- Ties a large plastic side cover to a steel frame post; six share one side of about 15 kg, three on each of two posts, so each carries some 25 N. The flanks used face each other, 450 mm apart.
- Datum: the cover's inside face. The post's near face is 4 mm from it. The flank used stands square to the cover and has an M4 thread 24 mm from the datum.
- The cover's inside is smooth and must show no fixing outside.
- A service opening in the cover begins 30 mm from that flank.
- The frame is true to 1 mm, and the cover grows or shrinks by up to 2 mm with temperature, across and up. The joint must allow both without buckling the cover.
- Indoors, dry. 1,200 a year.

No screw may show outside, so one leg is glued to the cover and the other is screwed to the post: a plain angle. At 1,200 a year, laser-cut and bent 2 mm galvanised sheet is cheap and needs no tool.

The glued pad is 60 mm wide and reaches 28 mm from the post, 2 mm short of the service opening. Its flat is 60 x 24, or 1,440 mm², and 25 N loads the glue with under 0.02 MPa.

The screwed leg has to slide. Frame error and growth add up to 3 mm, so the hole is 11 mm for an M4 screw and gives 3.5 mm every way in the leg's plane: up, down, and to and from the cover. A nylon washer 20 mm across bridges it: with the leg fully shifted the hole's edge is 9 mm from the screw's axis, still under the washer's 10. The hole's centre lies 17 mm from the bend, which leaves 3 mm for glue.

Across the cover, square to the flank, the leg can't slide: a thin, hard glue line would block the 2 mm of growth there, 1 mm at each post, and could buckle the cover or tear the glue. So the glue is a soft elastic one, a silane-modified polymer, in a line 3 mm thick, which 1 mm shears by a third. At a shear modulus of 0.3 MPa that takes 0.1 MPa, or 144 N a pad and some 430 N for the three on a post. The 3 mm aluminium panel screwed over the service opening braces the cover against this: as a flat sheet 1,150 mm tall and 700 mm from screw to screw, it buckles only at some 3,600 N. Two soft rubber dots on each pad, 3 mm thick and 5 mm across, keep the line's thickness while it sets. The frame's error across is taken up before then, as the cover is set in place.

CAD program (build123d, mm):

```python
"""Shell bracket. Its pad is bonded inside a side shell, the cover. Its leg slides under a nylon washer, which takes up the frame's scatter and the shell's growth upward; the soft glue line shears with its growth across.
z = 0 is the post's flank and y = 0 the start of the bend; the cover's inside face, the datum, lies at y = -7."""

from build123d import *

BOND = 3  # soft elastic glue line between the pad and the cover
SHELL_GAP = 4
SHELL_PLAY = 3.5
TUBE = 40
Z = Vector(0, 0, 1)
PLATE_T = 2


def pair(pitch, middle=0):
    return middle - pitch / 2, middle + pitch / 2


def pierced(face, *holes):
    """A flat with holes; each is a diameter and its places."""
    with BuildSketch(mode=Mode.PRIVATE) as flat:
        add(face)
        for d, points in holes:
            with Locations([p[:2] for p in points]):
                Circle(d / 2, mode=Mode.SUBTRACT)
    return flat.face()


def oblong(xs, ys, near=3, far=3):
    return rounded([(xs[0], ys[0], near), (xs[1], ys[0], near), (xs[1], ys[1], far), (xs[0], ys[1], far)])


def bent(web, flange, t, angle):
    """A sheet whose web lies at y > 0. Its flange, drawn flat at y < 0, folds up on an inside radius of t."""
    box, hinge = flange.bounding_box(), Axis((0, 0, 2 * t), (-1, 0, 0))
    with BuildPart() as sheet:
        extrude(web, amount=t, dir=Z)
        with BuildSketch(Plane.XZ):
            with Locations((box.center().X, t / 2)):
                Rectangle(box.size.X, t)
        revolve(axis=hinge, revolution_arc=angle)
        extrude(flange.rotate(hinge, angle), amount=t, dir=Z.rotate(Axis.X, -angle))
    return sheet.part


def rounded(corners):
    """A face through corners (x, y, radius)."""
    with BuildSketch(mode=Mode.PRIVATE) as outline:
        with BuildLine():
            Polyline([c[:2] for c in corners], close=True)
        make_face()
        for x, y, radius in corners:
            if radius:
                fillet(outline.vertices().sort_by_distance((x, y))[0], radius)
    face = outline.face()
    return face if face.normal_at().Z > 0 else -face


SHELL_TIE_L = SHELL_GAP + TUBE / 2 - BOND - 2 * PLATE_T  # from a shell bracket's bend to its screw


def shell_bracket_flats():
    return pierced(oblong(pair(60), (0, SHELL_TIE_L + 14), 0, 4), (4 + 2 * SHELL_PLAY, [(0, SHELL_TIE_L)])), oblong(pair(60), (0, -24), 0, 4), PLATE_T, 90


result = bent(*shell_bracket_flats())
```
